At the rear of a 310 V motor's stator, the links between coils lie on top of the coil ends and must not touch them. This part keeps the two apart. A second one shields the front coil ends from the earthed cap.

- It lies on a moulded winding frame, whose inner flanges start 36 mm from the axis. Its outer rim covers 48.1 to 49.1 mm at the middle of each pole.
- Coil tops end 0.45 mm below that support.
- At this height, earthed cap walls begin 49.4 mm from the axis.
- At the rear, two wires, 1.3 mm thick and 1.7 mm apart from centre to centre, rise between each pair of poles: twelve places at radius 42.5 mm, from 15° in steps of 30°.
- Class B heat, 130 °C, and a varnish bath.
- 10,000 a year.

Only a flat barrier is wanted, so it is cut from polyester film on a steel-rule die. Polyester suits class B heat and takes the varnish. The film is 0.25 mm thick and needs little of the height above the coils.

Its inner diameter of 72 mm matches the inner edge of the frame's flanges. The outer diameter of 98 mm rests on the rim at every pole and stays 0.4 mm clear of the earthed wall.

Two wires side by side measure 3 mm across, so one 4 mm hole passes both with room to thread them. There are twelve holes, one for each gap between poles. The shape is the same from both faces, so it can't be laid in the wrong way up, and one die serves both ends of the motor.

The model, in FreeCAD:

```python
"""Insulating ring. Covers the coil ends; the wires come up through its holes"""

from math import cos, radians, sin

import FreeCAD as App
import Part
from FreeCAD import Vector

POLES = 12
SLOT_PITCH = 360 / POLES
FILM_T, FILM_ID, FILM_OD, FILM_HOLE, FILM_HOLE_R = 0.25, 72, 98, 4, 42.5


def polar(r, angle):
    return r * cos(radians(angle)), r * sin(radians(angle))


FILM_HOLES = [polar(FILM_HOLE_R, SLOT_PITCH * (k + 0.5)) for k in range(POLES)]

ring = Part.makeCylinder(FILM_OD / 2, FILM_T)
bore = Part.makeCylinder(FILM_ID / 2, FILM_T)
holes = [Part.makeCylinder(FILM_HOLE / 2, FILM_T, Vector(x, y, 0)) for x, y in FILM_HOLES]
ring = ring.cut([bore] + holes)

result = ring
Part.show(result)
```
